Design the die for a 20 mm square hole in 2 mm mild steel. It sits in a turret press, in a holder that turns it to the same angle as its punch. Depths are from the die's top face.

- Seat: a bore of 47.6 mm, whose floor lies at 30.2 mm and whose rim lies at 10 mm. Under the floor a slug passage of 35 mm goes on down.
- Angle: the seat has a slot 5.02 mm wide, open at the rim and 20 mm deep from the top face. It reaches 30.8 mm from the axis. The square's sides lie parallel and square to it.
- A set screw presses on the die from opposite the slot, at 21 mm.
- Punch: 20 mm square with corners of 0.5 mm radius, entering by 2 mm.
- Load: 4 x 20 x 2 x 350 = 56 kN at each hit.
- Punch and die may differ by 0.3° in the whole drive.
- Dies are lifted out by hand for changing.
- Yearly need: 80.

D2, hardened and ground, suits a cutting edge that meets steel sheet at every hit. The round body is turned, and the square is cut by wire.

The opening is 20.3 mm square. That leaves 0.15 mm on each side of the punch, or 7.5% of a 2 mm sheet.

The square runs 8 mm deep, then the bore opens to 30 mm so that slugs fall free. The square's corners reach 14.1 mm from the axis, so the wider bore clears them by 0.9 mm. The ledge that is left carries the blow in shear: 56,000 / (π x 30 x 8) = 74 MPa.

The outside is 47.57 mm, 0.03 mm under its seat, so the die lifts out by hand.

A cross hole of 5 mm, 16 mm below the top, takes a pressed dowel that drops into the seat's slot. Its play of 0.02 mm at 23.8 mm radius is 0.05°, a sixth of what is allowed. The dowel stops short of the bore, so slugs can't catch on it.

The part in build123d (millimetres):

```python
"""Index die. Its top face lies at z = 970, and its axis is the z axis; the dowel's hole points to -x."""

from collections import namedtuple
from build123d import *

UP = (0, 0, 1)
RIGHT = (1, 0, 0)
FAR = (0, 1, 0)
CLOSE = 0.03
PASS_Z = 970
Size = namedtuple("Size", "arc guide die sleeve body point shank head spring_bore slug key tommy bolt_angle holder_r")
TOOLS = {  # thick-turret tooling: guides and dies have that standard's diameters
    "A": Size(7.8, 26, 25.4, 38, 15.9, 10, 12, 40, 20, 16, 5, 4, 3.9, 440), "B": Size(10.7, 48, 47.6, 60, 31.75, 25, 24, 50, 25.4, 35, 6, 8, 5.35, 446),
    "C": Size(17.5, 70, 88.9, 84, 54, 45, 40, 80, 41, 54, 12, 10, 5.5, 476), "D": Size(23, 110, 125.4, 126, 92, 80, 50, 100, 51, 92, 12, 12, 7.4, 476)}
DIE_H = 30.2
DIE_Z = PASS_Z - DIE_H
DIE_GAP = 0.3
DIE_LAND = 6
SQUARE_POINT = 20
DIE_KEY = 5
DIE_KEY_Z = PASS_Z - 16


def about(middle, size):
    return middle - size / 2, middle + size / 2


ADD = Mode.ADD
CUT = Mode.SUBTRACT
WAYS = {"X": RIGHT, "Y": FAR, "Z": UP}


def section_plane(axis, at):
    """Sections along X are drawn in (y, z), along Y in (x, z), along Z in (x, y)."""
    return {"X": Plane.YZ.offset(at), "Y": Plane.XZ.offset(-at), "Z": Plane.XY.offset(at)}[axis]


def outline(points, plane=Plane.XY):
    """A polygon; a third number rounds that corner, or chamfers it if it is negative."""
    with BuildSketch(plane) as s:
        Polygon(*[q[:2] for q in points], align=None)
        for u, v, r in (q for q in points if len(q) == 3 and q[2]):
            (fillet if r > 0 else chamfer)(s.vertices().sort_by_distance((u, v, 0))[0], abs(r))
    return s.sketch


def rectangle(u, v, r=0):
    return [(u[0], v[0], r), (u[1], v[0], r), (u[1], v[1], r), (u[0], v[1], r)]


def prism(points, axis, span, mode=ADD):
    extrude(outline(points, section_plane(axis, min(span))), abs(span[1] - span[0]), dir=WAYS[axis], mode=mode)


def rod(d, axis, span, *centres, mode=ADD):
    """Round bosses or bores along an axis."""
    with BuildSketch(section_plane(axis, min(span))) as s:
        with Locations(*(centres or [(0, 0)])):
            Circle(d / 2)
    extrude(s.sketch, abs(span[1] - span[0]), dir=WAYS[axis], mode=mode)


def turned(points, mode=ADD):
    """A profile of (diameter, z) revolved about z."""
    revolve(outline([(q[0] / 2, *q[1:]) for q in points], Plane.XZ), Axis.Z, mode=mode)


def square_outline(gap):
    return rectangle(about(0, SQUARE_POINT + gap), about(0, SQUARE_POINT + gap), 0.5 + gap / 2)


def die_body(k, *bore):
    d = TOOLS[k].die - CLOSE
    turned([(d, DIE_Z, -1), (d, PASS_Z, -2), *bore])


land = PASS_Z - DIE_LAND - 2
with BuildPart() as p:
    die_body("B", (SQUARE_POINT - 2, PASS_Z), (SQUARE_POINT - 2, land), (30, land, 0.8), (30, DIE_Z))
    prism(square_outline(DIE_GAP), "Z", (land, PASS_Z), CUT)
    rod(DIE_KEY, "X", (-TOOLS["B"].die, 0), (0, DIE_KEY_Z), mode=CUT)

result = p.part
```
